- Sits on a drone's arm and holds the servo and bearings that tilt one motor.
- Datum: the arm's centreline, with x measured from the aircraft's centre. The tilt axis is parallel to it, 40 mm above.
- Arm: 20 mm square. A lower clamp half has 3.3 mm holes at x = 143 and 163, y = ±14.5.
- Servo: 23 mm along x, 20 wide, 34 high, its axis 9.5 below its top. A 16 mm horn, 3 thick, faces outward. Two M2 threads in the back, 22.5 below the axis, at y = ±8. Leads leave on both sides.
- Motor cradle: a 17 mm journal in two 17 × 26 × 5 bearings; its flange starts at x = 176.3.
- Blades pass 28 mm to either side at full tilt.
- Loads: 24 N thrust at x = 200, and about 0.9 N m of gyroscopic moment on top. The servo may only see torque.
- Warm from the motor. Eight a year.

To keep bending off the servo, both bearings sit side by side in one seat, 10 mm deep, right behind the motor cradle. The thrust acts 29 mm beyond their middle and adds 0.7 N m to the gyroscopic moment. Their centres are 5 mm apart, so the 1.6 N m in all puts 320 N on each, or about 2.5 MPa on the seat. The wall round them is 3.5 mm thick.

The servo must not fight the bearings. It drops into a pocket with 0.3 mm of play on each side, lines up with the cradle, and is then screwed to the 2 mm back wall through 2.5 mm holes. Windows in both sides let its leads out.

The foot sits over the arm, and stops 1 mm above the arm's centreline so that the clamp can close. Four M3 heat-set inserts take the bolts. At 37 mm across the foot, it clears the blades.

PETG stands the motor's warmth better than PLA. The housing prints on its back wall; the bearings' seat, bored 0.06 mm tight, is finished on the mill.

CAD program (build123d, mm):

```python
"""Tilt housing."""

from build123d import *

SLIP = 0.15                         # on each side of what goes into a printed socket
SPLIT = 1                           # half the gap between two clamp halves
M2_CLEAR = 2.2
INSERT_D = 4
INSERT_HOLE = 8
LEAD_IN, BEARING_PRESS = 0.4, 0.06
TUBE = 20
BIG_BEARING = (17, 26, 5)
ROOT_BOLT_Y = 14.5
ROOT_Y = 18.5
TILT_Z = 40
HOUSING_X, HOUSING_Y, HOUSING_WALL, HOUSING_FOOT_X = (137.5, 176), 16.5, 2, 168
HOUSING_BOLT_X = (143, 163)
TILT_SERVO, TILT_SERVO_TOP = (23, 20, 34), 9.5                                  # Dynamixel XC330 case
TILT_SERVO_X = HOUSING_X[0] + HOUSING_WALL
TILT_SERVO_HOLES = (8, -22.5)
TILT_HORN_D = 16
TILT_BEARINGS_X = [HOUSING_X[1] - n * BIG_BEARING[2] for n in (2, 1)]           # a pair of 6803
WINDOW_X, WINDOW_Z, WINDOW, SIDE_HOLE = 151, 30, (14, 7), (162, 38)
CUT = Mode.SUBTRACT
ON_FLOOR = (Align.CENTER, Align.CENTER, Align.MIN)


def span(half):
    return (-half, half)


def block(x, y, z, mode=Mode.ADD):
    """A box between two values on each axis."""
    with Locations(tuple(sum(pair) / 2 for pair in (x, y, z))):
        Box(*(abs(pair[1] - pair[0]) for pair in (x, y, z)), mode=mode)


def boss(d, start, end, mode=Mode.ADD):
    """A cylinder from one point to another."""
    run = Vector(end) - Vector(start)
    with Locations(Plane(origin=start, z_dir=run)):
        Cylinder(d / 2, run.length, align=ON_FLOOR, mode=mode)


def bore(d, start, end):
    boss(d, start, end, CUT)


def seat(d, mouth, floor):
    """A bore with a lead-in at its mouth."""
    bore(d, mouth, floor)
    with Locations(Plane(origin=mouth, z_dir=Vector(floor) - Vector(mouth))):
        Cone(d / 2 + LEAD_IN, d / 2, LEAD_IN, align=ON_FLOOR, mode=CUT)


def outline(points, plane=Plane.XY, radius=0):
    """A polygon sketch on a plane, with round corners if a radius is given."""
    turning = sum(a[0] * b[1] - b[0] * a[1] for a, b in zip(points, [*points[1:], points[0]]))
    with BuildSketch(plane) as sketch:
        Polygon(*(points if turning > 0 else points[::-1]), align=None)
        if radius:
            fillet(sketch.vertices(), radius)
    return sketch.sketch


def both_sides(points):
    """Half an outline, completed by its mirror image in the x axis."""
    return [*points, *((x, -y) for x, y in reversed(points) if y)]


HOUSING_BOLTS = [(x, y) for x in HOUSING_BOLT_X for y in span(ROOT_BOLT_Y)]


def tube_room(x):
    """The seat of a square tube that runs along x, with a lead-in on each side of the split."""
    side, mouth = TUBE / 2 + SLIP, 2 * LEAD_IN
    half = [(TUBE / 2, side), (SPLIT + mouth, side), (SPLIT, side + mouth), (-SPLIT, side + mouth), (-SPLIT - mouth, side), (-TUBE / 2, side)]
    extrude(outline(both_sides(half), Plane((x[0], 0, 0), (0, 0, 1), (1, 0, 0))), x[1] - x[0], mode=CUT)


x0, x1 = HOUSING_X
wall_x, floor = TILT_BEARINGS_X[0] - 1.5, TILT_Z + TILT_SERVO_TOP - TILT_SERVO[2] - 2 * SLIP
with BuildPart() as housing:
    # Side walls that sweep up to the round bearing wall.
    with BuildSketch(Plane.XZ):
        with BuildLine():
            Polyline((x0 + 6, TILT_Z), (x0, TILT_Z), (x0, TUBE / 2), (x1, TUBE / 2), (x1, TILT_Z + HOUSING_Y), (wall_x, TILT_Z + HOUSING_Y))
            TangentArc((x0 + 6, TILT_Z), (wall_x, TILT_Z + HOUSING_Y), tangent=(1, -0.15))
        make_face()
    extrude(amount=HOUSING_Y, both=True)
    with BuildSketch(Plane.YZ.offset(wall_x)):
        with Locations((0, TILT_Z)):
            Rectangle(3 * HOUSING_Y, 2 * HOUSING_Y, align=(Align.CENTER, Align.MIN))
            Circle(HOUSING_Y, mode=CUT)
    extrude(amount=x1 - wall_x, mode=CUT)
    extrude(outline([(-HOUSING_Y, TILT_Z + 8), (HOUSING_Y, TILT_Z + 8), (HOUSING_Y, 2 * TILT_Z), (-HOUSING_Y, 2 * TILT_Z)], Plane.YZ.offset(x0)),
            wall_x - x0, mode=CUT)
    extrude(outline(both_sides([(SPLIT, ROOT_Y), (TUBE / 2, ROOT_Y), (TUBE / 2 + 2, HOUSING_Y)]), Plane((x0, 0, 0), (0, 0, 1), (1, 0, 0))),
            HOUSING_FOOT_X - x0)
    tube_room(HOUSING_X)
    # The servo drops into a pocket, lines up with the yoke, and is then screwed to the back wall through wide holes.
    block((TILT_SERVO_X, wall_x), span(TILT_SERVO[1] / 2 + 2 * SLIP), (floor, 2 * TILT_Z), CUT)
    block((TILT_SERVO_X, wall_x), span(HOUSING_Y - HOUSING_WALL), (floor + 8, 2 * TILT_Z), CUT)
    block((x0, TILT_SERVO_X), span(9), (floor + 8, TILT_Z - 4), CUT)
    with BuildSketch(Plane.XZ):
        with Locations((WINDOW_X, WINDOW_Z)):
            RectangleRounded(*WINDOW, 1.5)
    extrude(amount=HOUSING_Y, both=True, mode=CUT)
    for y in span(TILT_SERVO_HOLES[0]):
        bore(M2_CLEAR + 2 * SLIP, (x0, y, TILT_Z + TILT_SERVO_HOLES[1]), (TILT_SERVO_X, y, TILT_Z + TILT_SERVO_HOLES[1]))
    bore(M2_CLEAR, (SIDE_HOLE[0], -HOUSING_Y, SIDE_HOLE[1]), (SIDE_HOLE[0], HOUSING_Y, SIDE_HOLE[1]))
    seat(BIG_BEARING[1] - BEARING_PRESS, (x1, 0, TILT_Z), (TILT_BEARINGS_X[0], 0, TILT_Z))
    bore(22.5, (x1, 0, TILT_Z), (wall_x, 0, TILT_Z))
    block((wall_x, TILT_BEARINGS_X[0]), span(TILT_HORN_D / 2 + 2 * SLIP), (TILT_Z, 2 * TILT_Z), CUT)        # the horn passes the shoulder here
    for x, y in HOUSING_BOLTS:
        bore(INSERT_D, (x, y, SPLIT), (x, y, SPLIT + INSERT_HOLE))

result = housing.part
```
